The cast base of an industrial robot has two identical openings, through which a fitter reaches the motor and cables inside. Each needs a cover.
- Opening: 400 × 280 mm with 40 mm corner radii, in a flat, nearly upright wall.
- Threads in the wall, from the opening's centre: six M8 at x −214, 0 and 214, y ±154.
- It keeps out dust and weld spatter, and takes the odd knock from a trolley. It carries no working load and needn't be watertight.
- One person takes it off and holds it while starting the screws: 10 kg at most.
- 400 a year.

This is a flat plate, so I cut it by laser from S235 sheet, holes included, and paint it. Nothing needs bending or machining.

At 456 × 336 mm it laps the opening by 28 mm all round. That covers the screw line, which lies 14 mm outside the opening's edge, and leaves another 14 mm from the hole centres to the plate's edge. The corners have a 14 mm radius, so there is no sharp point at shin height.

I take 6 mm sheet. It shrugs off knocks that would dent a thin cover, and weighs 456 × 336 × 6 mm × 7.85 g/cm³ = 7.2 kg, inside the 10 kg limit. The six holes are 9 mm, which gives the M8 screws room for the scatter of threads drilled in a casting.

The part in build123d (millimetres):

```python
"""Hatch cover."""

from build123d import *

CLEAR = {3: 3.4, 4: 4.5, 5: 5.5, 6: 6.6, 8: 9, 10: 11, 12: 13.5, 16: 17.5, 20: 22}
HATCH = (400, 280)
HATCH_LAP = 28
HATCH_T = 6
HATCH_SCREWS = [(u, v) for u in (-214, 0, 214) for v in (-154, 154)]
TOP = Plane.XY
CUT = Mode.SUBTRACT


def outline(corners, inset=0):
    """A polygon through corners (u, v) or (u, v, radius)."""
    with BuildSketch() as sketch:
        points = [c[:2] for c in corners]
        clockwise = sum(a[0] * b[1] - a[1] * b[0] for a, b in zip(points, points[1:] + points[:1])) < 0
        Polygon(*(points[::-1] if clockwise else points), align=None)
        for u, v, radius in (c for c in corners if len(c) > 2 and c[2]):
            fillet(sketch.vertices().sort_by_distance((u, v, 0))[0], radius)
        if inset:
            offset(amount=-inset)
    return sketch.sketch


def oblong(u0, u1, v0, v1, radius=0):
    return outline([(u0, v0, radius), (u1, v0, radius), (u1, v1, radius), (u0, v1, radius)])


def centred(width, height, radius=0):
    return oblong(-width / 2, width / 2, -height / 2, height / 2, radius)


def prism(plane, sketch, start, end, draft=0, edge=0, mode=Mode.ADD):
    """Extrudes a sketch between two levels of a plane; it narrows by draft and its far edge is rounded."""
    with BuildPart() as slab:
        extrude(sketch, amount=abs(end - start), dir=(0, 0, 1), taper=draft)
        if edge:
            fillet(slab.faces().sort_by(Axis.Z)[-1].edges(), edge)
    solid = slab.part if end > start else slab.part.mirror(Plane.XY)
    add(solid.moved(plane.offset(start).location), mode=mode)


def discs(plane, d, start, end, at=((0, 0),), mode=Mode.ADD):
    low = plane.offset(min(start, end))
    add([Solid.make_cylinder(d / 2, abs(end - start), low.shift_origin(low.from_local_coords(p))) for p in at], mode=mode)


def holes(plane, d, start, end, at=((0, 0),)):
    discs(plane, d, start, end, at, CUT)


with BuildPart() as cover:
    prism(TOP, centred(*(side + 2 * HATCH_LAP for side in HATCH), 14), 0, HATCH_T)
    holes(TOP, CLEAR[8], 0, HATCH_T, HATCH_SCREWS)

result = cover.part
```
